Between a toy's gear motor and its side wall, this part passes the torque, 78 N mm at most, from the motor's shaft to a crank and keeps the crank from pulling out through the wall's 6.4 mm hole. Measured inward from the wall's inner face, the crank's tip, 5.7 across with flats 4.4 apart and a cross hole for a 2.3 x 8 screw at 4, reaches to 7; the motor's shaft, 5.4 across with flats 3.6 apart, ends at 13.6, and the gearbox's face stands at 22.6. The part has to slide onto the motor's shaft by hand before the wall closes it in, and 20,000 are wanted a year.

Two different shafts meet end to end, so this is a sleeve with a double-flat socket 7 deep at each end. It is 19.6 long, which leaves 0.5 of float to the wall and 0.5 between the motor's shaft and the bottom of its socket. Being shut in there, it needs no fastener on the motor's side. At 9.6 across it can't follow the crank through the 6.4 hole.

The crank's end takes the cross screw, 3.5 from the coupling's end. Two outside flats, 8 apart at that point, seat its head and match its 8 mm length.

I mould it in acetal. The sockets have 0.2 of play at the bottom and widen with the 0.6° draft, so it slides on by hand at the price of a few degrees of backlash. A core from the crank's side leaves a 1.8 web between the sockets, which avoids a thick lump. The 1.8 cross hole is drilled afterwards, which saves a slide in the mould.

The part in FreeCAD (millimetres):

```python
"""Coupling. z runs from the motor to the wall; z = 0 is the coupling's motor end, 20.1 inward from the wall's inner face.
WALL_X, COUPLING_X, COUPLING_END and CROSS_X count from the toy's middle, which is also the middle of the motor's shaft."""

import FreeCAD as App
import Part
from FreeCAD import Vector
from math import radians, sqrt, tan

PILOT_D = 1.8
T = 2.5
PLAY = 0.2
LEAD_IN = 0.4
WIDTH = 75
INSET = 3
WALL_X = WIDTH / 2 - INSET  # outer face of the side walls
TT_D = 5.4
TT_FLATS = 3.6
TT_LENGTH = 36.8
DRAFT = 0.6
TIP_D = 5.7
TIP_FLATS = 4.4
COUPLING_D = 9.6
COUPLING_FLATS = 8
SOCKET_DEPTH = 7
FLOAT = 0.5
COUPLING_X, COUPLING_END = TT_LENGTH / 2 + FLOAT - SOCKET_DEPTH, WALL_X - T - FLOAT
CROSS_X = COUPLING_END - SOCKET_DEPTH / 2  # the screw through both
LEVER_WEB = 1.8


def double_flat(across, flats, z):
    """The section of a shaft with two flats."""
    r, x = across / 2, flats / 2
    y = sqrt(r**2 - x**2)
    a, b, c, d = Vector(x, -y, z), Vector(x, y, z), Vector(-x, y, z), Vector(-x, -y, z)
    return Part.Wire([
        Part.LineSegment(a, b).toShape(),
        Part.Arc(b, Vector(0, r, z), c).toShape(),
        Part.LineSegment(c, d).toShape(),
        Part.Arc(d, Vector(0, -r, z), a).toShape(),
    ])


def socket(across, flats):
    """The room of a socket that slides over such a shaft, from its flared mouth at z = 0."""
    wider = PLAY + 2 * SOCKET_DEPTH * tan(radians(DRAFT))
    sections = [double_flat(across + play, flats + play, z) for z, play in ((0, wider + LEAD_IN), (LEAD_IN, wider), (SOCKET_DEPTH, PLAY))]
    return Part.makeLoft(sections, True, True)


def coupling_core():
    """The room of the socket for the TT motor's shaft."""
    return socket(TT_D, TT_FLATS)


drilled = True

length = COUPLING_END - COUPLING_X
slope = tan(radians(DRAFT))

# a drafted round bar between two drafted flats
coupling = Part.makeCone(COUPLING_D / 2, COUPLING_D / 2 - length * slope, length)
x0 = COUPLING_FLATS / 2 + (CROSS_X - COUPLING_X) * slope
x1 = x0 - length * slope
y = -COUPLING_D
outline = Part.makePolygon([Vector(-x0, y, 0), Vector(x0, y, 0), Vector(x1, y, length), Vector(-x1, y, length), Vector(-x0, y, 0)])
coupling = coupling.common(Part.Face(outline).extrude(Vector(0, 2 * COUPLING_D, 0)))

coupling = coupling.cut(coupling_core())
tip_room = socket(TIP_D, TIP_FLATS).rotated(Vector(0, 0, 0), Vector(1, 0, 0), 180)
coupling = coupling.cut(tip_room.translated(Vector(0, 0, length)))

# cored down to a web
core_depth = length - 2 * SOCKET_DEPTH - LEVER_WEB
coupling = coupling.cut(Part.makeCone(TIP_FLATS / 2 - core_depth * slope, TIP_FLATS / 2, core_depth, Vector(0, 0, SOCKET_DEPTH + LEVER_WEB)))

if drilled:
    coupling = coupling.cut(Part.makeCylinder(PILOT_D / 2, COUPLING_D, Vector(-COUPLING_D / 2, 0, CROSS_X - COUPLING_X), Vector(1, 0, 0)))

result = coupling
Part.show(result)
```
